This is the fixed half of a small tilting stage; its table swings ±9.2° about an axis along y, 80 mm above the foot. Datum: middle of the foot.

- **Under it:** M3 threads on a 32 mm square, and 2 mm pins at x ±15 standing 2 mm proud.
- **Guide rails:** two, 36 mm long, standing on z 7 between y 8 and 12.5 on each side. Each has M2 threads at x ±8.5 and a dowel at x 0, all at y ±9.8. Worst loads: 620 N up on one and down on the other, or 16 N m that tips both along x.
- **Worm:** along x at z 9, 8 mm in diameter. Its bearing carriers bolt to end faces at x ±20, with M2.5 at y ±10.5, z 4.8. The carrier at +x also has dowels at y ±5.5, z 2.2.
- **Stops:** 2 mm pins at y ±16.2, up to z 8.6.
- **Side at y -20:** a sensor shelf, M2 at x -8.3 and 3.5, z 2.6.
- **Side at y +20:** the table carries a degree scale and needs a mark to read it by.

The table's sides, from y 17.5 to 20 and from y -17.7 to -20, fill a radius of 71.2 mm about the axis. Its own rails hang lower between them, at y 13 to 17.5 on each side, and fill a radius of 72.5 mm; notches in their backs meet the stop pins. 200 a year, indoors.

The rails bring their own hard running surfaces, so the base only has to hold them in place. Aluminium 6061-T6 does that. It is milled from a 40 by 40 mm block and anodised black.

The floor is 7 mm thick, which leaves 4.8 mm under the rails once the M2 heads are sunk from below. A ridge 16 mm wide and 1.5 mm high stands between the rails. They lean on its sides, so a rail can't shift inward under load.

Along the middle runs a trough down to z 4. The worm's lowest point is at z 5, which leaves 1 mm.

Two thin side walls close the stage. Their tops follow a radius of 71.5 mm about the tilt axis, so the gap to the table is an even 0.3 mm over the whole swing. A short engraved line in the wall at +y reads the scale.

The M3 seats go down to z 2, so that the 3 mm heads end below the floor.

The model, in CadQuery:

```python
"""A base."""

import math
import cadquery as cq

PITCH = {1.6: 0.35, 2: 0.4, 2.5: 0.45, 3: 0.5, 4: 0.7}
TAP_DRILL = {1.6: 1.25, 2: 1.6, 2.5: 2.05, 3: 2.5, 4: 3.3}
CLEAR = {2: 2.4, 2.5: 2.9, 3: 3.4, 4: 4.5, 5: 5.5}
POINT_ANGLE = 140
PIN_D = 2
PIN_SLIP = 2.03
PIN_L = 5
PIN_SUNK = 3
PIN_HOLE, SLIP_HOLE = PIN_SUNK + 0.3, PIN_L - PIN_SUNK + 0.3
GONIO_PATTERN = 32
GONIO_PIN_SPAN = 30
GONIO_W = 40
GONIO_H = 20
PARTING_Z = 8.5
GONIO_FLOOR, BED_Y, LIP_TOP, RIDGE_Z, TROUGH_Y, TROUGH_Z, GONIO_SEAT_D, GONIO_SEAT_Z = 7, 17.8, 13, 8.5, 5, 4, 6, 2
WAY_Y = 12.75
WAY_GAP = 0.5
WAY_W = 4.5
WAY_SCREW_Y = 2.95
WAY_SCREW_X = 8.5
WAY_SEAT = (4.3, 2.2)
TILT_PIN_Y = 16.2
TILT_PIN_TOP = 8.6
TICK_FIVE = 3
TICK_D = 0.15
WORM_Z = 9
CARRIER_PINS = (5.5, -6.8)
POST_Y = 10.5
POST_Z = -4.2
SHELF_SCREWS = (-8.3, 3.5)
SHELF_SCREW_Z = 2.6

PIVOT = 40  # from the tool face
INNER_PIVOT = PIVOT + 2 * GONIO_H  # above its foot
SIDES = (-1, 1)
WAYS = {"+X": (1, 0, 0), "-X": (-1, 0, 0), "-Y": (0, -1, 0), "+Z": (0, 0, 1), "-Z": (0, 0, -1)}
ON_FLOOR = (True, True, False)


class Holes:
    """Like holes in one face: the way that they open, their mouths, and how they are finished."""

    def __init__(self, kind, way, at, d, depth, blind=False, seat=()):
        self.kind = kind  # drill, tap, ream
        self.way = way
        self.at = at
        self.d = d
        self.depth = depth
        self.blind = blind
        self.seat = seat  # a counterbore's diameter and depth

    @property
    def drill(self):
        return {"drill": self.d, "tap": TAP_DRILL.get(self.d), "ream": round(self.d - 0.2, 1)}[self.kind]

    @property
    def drilled_depth(self):
        return self.depth + {"drill": 0, "tap": 1.5 * PITCH.get(self.d, 0) + 0.1, "ream": 0.6}[self.kind] * self.blind


def square(side):
    return [(a * side / 2, b * side / 2) for a in SIDES for b in SIDES]


def both(half):
    return -half, half


def bore(part, holes):
    """Cuts each set of holes into the part."""
    for h in holes:
        if h.seat:
            profile = [(0, 0), (h.seat[0] / 2, 0), (h.seat[0] / 2, -h.seat[1]), (h.d / 2, -h.seat[1])]
        else:
            profile = [(0, 0), (h.d / 2, 0)]
        profile.append((h.d / 2, -h.depth))
        if h.blind:
            r = h.drill / 2
            point = r / math.tan(math.radians(POINT_ANGLE / 2))
            profile += [(r, -h.depth), (r, -h.drilled_depth), (0, -h.drilled_depth - point)]
        else:
            profile.append((0, -h.depth))
        cutter = cq.Workplane("XZ").polyline(profile).close().revolve(360, (0, 0), (0, 1)).val()
        for p in h.at:
            part = part.cut(cutter.moved(cq.Plane(origin=p, normal=WAYS[h.way]).location))
    return part


INNER_WAY_Y = (WAY_Y - WAY_GAP / 2 - WAY_W, WAY_Y - WAY_GAP / 2)
INNER_SCREWS = [(x, y) for x in both(WAY_SCREW_X) for y in both(WAY_Y - WAY_SCREW_Y)]
INNER_PINS = [(0, y) for y in both(WAY_Y - WAY_SCREW_Y)]
GONIO_BASE_HOLES = [
    Holes("drill", "+Z", [(x, y, LIP_TOP) for x, y in square(GONIO_PATTERN)], CLEAR[3], LIP_TOP, seat=(GONIO_SEAT_D, LIP_TOP - GONIO_SEAT_Z)),
    Holes("ream", "-Z", [(x, 0, 0) for x in both(GONIO_PIN_SPAN / 2)], PIN_SLIP, SLIP_HOLE, blind=True),
    Holes("ream", "+Z", [(0, y, GONIO_FLOOR) for y in both(TILT_PIN_Y)], PIN_D, GONIO_FLOOR + PIN_L - TILT_PIN_TOP, blind=True),
    Holes("ream", "+Z", [(x, y, GONIO_FLOOR) for x, y in INNER_PINS], PIN_D, PIN_HOLE, blind=True),
    Holes("ream", "+X", [(GONIO_W / 2, y, WORM_Z + CARRIER_PINS[1]) for y in both(CARRIER_PINS[0])], PIN_D, PIN_HOLE, blind=True),
    Holes("drill", "-Z", [(x, y, 0) for x, y in INNER_SCREWS], CLEAR[2], GONIO_FLOOR, seat=WAY_SEAT),
    *[Holes("tap", way, [(WAYS[way][0] * GONIO_W / 2, y, WORM_Z + POST_Z) for y in both(POST_Y)], 2.5, 6.7, blind=True) for way in ("-X", "+X")],
    Holes("tap", "-Y", [(x, -GONIO_W / 2, SHELF_SCREW_Z) for x in SHELF_SCREWS], 2, 4.6, blind=True),
]

# A cylinder about the pivot
swept = cq.Workplane("XZ", origin=(0, 0, INNER_PIVOT)).circle(INNER_PIVOT - PARTING_Z).extrude(GONIO_W, both=True)
bed = cq.Workplane("XY", origin=(0, 0, GONIO_FLOOR)).box(2 * GONIO_W, 2 * BED_Y, GONIO_H, centered=ON_FLOOR)
ridge = cq.Workplane("XY").box(GONIO_W, 2 * INNER_WAY_Y[0], RIDGE_Z, centered=ON_FLOOR)  # the rails lean on this
trough = cq.Workplane("XY", origin=(0, 0, TROUGH_Z)).box(2 * GONIO_W, 2 * TROUGH_Y, GONIO_H, centered=ON_FLOOR)

# An engraved line toward the pivot, on the +y side
tick = (
    cq.Workplane("XY", origin=(0, GONIO_W / 2, PARTING_Z - TICK_FIVE))
    .polyline([(-2 * TICK_D, TICK_D), (0, -TICK_D), (2 * TICK_D, TICK_D)])
    .close()
    .extrude(TICK_FIVE + 1)
)

base = (
    cq.Workplane("XY")
    .box(GONIO_W, GONIO_W, LIP_TOP, centered=ON_FLOOR)
    .cut(swept)
    .cut(bed)
    .union(ridge)
    .cut(trough)
    .cut(tick)
)

result = bore(base, GONIO_BASE_HOLES)
```
